Two gear pairs turn in grease at the tail of a tracked robot's spine, and this part cases them so that grease stays in and the cables beside them stay out. Take the rear axle as datum: the large gears are 145 mm across the tips, and the pinions, 75 mm across, sit 105 mm away at 24 degrees above forward. The spine's walls stand 56 mm apart and close the sides. A skid plate on their rims closes the tail and underside, from 114 round to 303 degrees. Each wall also has a slot 10.3 mm wide, 56 mm ahead of the axle, open from 60 mm above it up to the deck at 104 mm; these slots must be shut against dirt. A track's tension bar slides in each, and its end stops 0.25 mm short of the wall's inner face. To hold the part, each wall has two 3.4 mm screw holes, one 58.75 mm ahead of the axle and 53 mm below it, the other 137.75 mm ahead and 28 mm above, and a 4.2 mm peg hole 29.75 mm ahead and 82 mm above. The part carries no drive load. Two are needed a year.

The case only has to be a thin wall that follows two gears, so I print it from PA12 powder; two a year need no tool. The wall is 2.5 mm thick, and its inner face runs at 74.5 and 39.5 mm radius, 2 mm clear of the tooth tips. It is left open where the skid closes the case.

At 55.6 mm wide it slips between the walls with 0.2 mm on each side. Two cheeks, 2 mm thick and 18 mm wide, lie against the walls over the slots and stop 0.2 mm under the deck. Each is cut away round the pinion.

Two bosses run across the full width and take tapping screws from both sides. A 4 mm peg at the top reaches 3.5 mm beyond each end into the walls.

The part in FreeCAD (millimetres):

```python
"""Tail cap. With the skid it cases the tracks' gears, which keeps their grease in and the leads out. Its cheeks shut the tension bars' slots.

The origin lies midway between the robot's axles and between the walls, so the rear axle is at x = -249.75; x points forward, y up and z across."""

import math
import FreeCAD as App
import Part
from FreeCAD import Vector

PILOT = {2.2: 1.7, 2.9: 2.3}  # tapping screws in plastics
WHEELBASE = 499.5
PIVOT_X = WHEELBASE / 2
SHOE_X = -194
TENSION_BAR = 10
SLOT_V = 60  # the floor of the tension bar's slots
WALL_Y = 28
RIM_R = 74.5
BELLY_V = -61
BELLY_HALF = 195
BELLY_BEND = 30
DECK_V, BASE_V = 104, 94
SPINE_OUTLINE = [(-PIVOT_X, 0, RIM_R), *((k * BELLY_HALF, BELLY_V - BELLY_BEND, -BELLY_BEND) for k in (-1, 1)), (PIVOT_X, 0, RIM_R),
                 (299, BASE_V - 7, 7), (205, BASE_V + 4, -4), (196, DECK_V - 4, 4), (-232, DECK_V - 3, 3)]
CAP_T, CAP_W, CAP_CHEEK_T = 2.5, 2 * WALL_Y - 0.4, 2
TAIL_SCREWS = [(-191, -53), (-112, 28)]
TAIL_PEG = (-220, 82)
PEG_D = 4
PEG_L = 3.5
MODULE = 2.5
GEAR_TEETH = 56
PINION_TEETH = 28
CENTRES = MODULE * (GEAR_TEETH + PINION_TEETH) / 2
MOTOR_LINE = 24


def polar(r, angle, about=(0, 0)):
    return about[0] + r * math.cos(math.radians(angle)), about[1] + r * math.sin(math.radians(angle))


def tangent(x0, y0, r0, x1, y1, r1):
    """The angle at which a band looks outward, as it runs anticlockwise from one circle to the next."""
    return math.degrees(math.atan2(y1 - y0, x1 - x0) - math.acos((r0 - r1) / math.hypot(x1 - x0, y1 - y0))) % 360


def outline(*circles):
    """The face inside a band laid anticlockwise round circles (x, y, r); a negative r is a hollow corner."""
    runs = []
    for (x0, y0, r0), (x1, y1, r1) in zip(circles, circles[1:] + circles[:1]):
        out = tangent(x0, y0, r0, x1, y1, r1)
        runs.append((out, Vector(*polar(r0, out, (x0, y0)), 0), Vector(*polar(r1, out, (x1, y1)), 0)))
    edges = []
    for (x, y, r), before, after in zip(circles, runs[-1:] + runs, runs):
        sweep = (after[0] - before[0]) % 360 - (360 if r < 0 else 0)
        middle = Vector(*polar(r, before[0] + sweep / 2, (x, y)), 0)
        edges.append(Part.Arc(before[2], middle, after[1]).toShape())
        edges.append(Part.LineSegment(after[1], after[2]).toShape())
    return Part.Face(Part.Wire(edges))


def grown(circles, by):
    return outline(*((x, y, r + by) for x, y, r in circles))


def slab(face):
    """A face of the XY plane, made as thick as the cap is wide."""
    return face.translated(Vector(0, 0, -CAP_W / 2)).extrude(Vector(0, 0, CAP_W))


def rods(points, r, length):
    """Round rods across the robot, centred between the walls."""
    return [Part.makeCylinder(r, length, Vector(x, y, -length / 2)) for x, y in points]


def tip_radius(module, teeth):
    return module * (teeth / 2 + 1)


REAR_PIVOT = (-PIVOT_X, 0)
MOTOR_AT = polar(CENTRES, MOTOR_LINE, REAR_PIVOT)
TAIL_SLOPE, BELLY_SLOPE = tangent(*SPINE_OUTLINE[-1], *SPINE_OUTLINE[0]), tangent(*SPINE_OUTLINE[0], *SPINE_OUTLINE[1])
GEAR_R, PINION_R = tip_radius(MODULE, GEAR_TEETH), tip_radius(MODULE, PINION_TEETH)

case = [(*REAR_PIVOT, RIM_R), (*MOTOR_AT, RIM_R - GEAR_R + PINION_R)]
outside, inside, room = grown(case, CAP_T), grown(case, 0), grown(SPINE_OUTLINE, -0.2)

corners = [REAR_PIVOT, *(polar(200, angle, REAR_PIVOT) for angle in (TAIL_SLOPE - 12, 210, BELLY_SLOPE + 12)), REAR_PIVOT]
tail = Part.Face(Part.makePolygon([Vector(x, y, 0) for x, y in corners]))
cap = slab(outside).cut(slab(tail))
cap = cap.multiFuse(rods([*TAIL_SCREWS, TAIL_PEG], 5, CAP_W))
cap = cap.cut(slab(inside)).common(slab(room)).removeSplitter()

cheek_w, cheek_h = TENSION_BAR + 8, DECK_V - SLOT_V + 3
motor_room = rods([MOTOR_AT], PINION_R + 0.5, 2 * CAP_W)[0]
cheeks = []
for z in (-CAP_W / 2, CAP_W / 2 - CAP_CHEEK_T):
    corner = Vector(SHOE_X - cheek_w / 2, DECK_V - 0.2 - cheek_h, z)
    cheeks.append(Part.makeBox(cheek_w, cheek_h, CAP_CHEEK_T, corner).cut(motor_room))

cap = cap.multiFuse(cheeks + rods([TAIL_PEG], PEG_D / 2, CAP_W + 2 * PEG_L)).removeSplitter()
for hole in rods(TAIL_SCREWS, PILOT[2.9] / 2, 2 * CAP_W):
    cap = cap.cut(hole)

result = cap
Part.show(result)
```
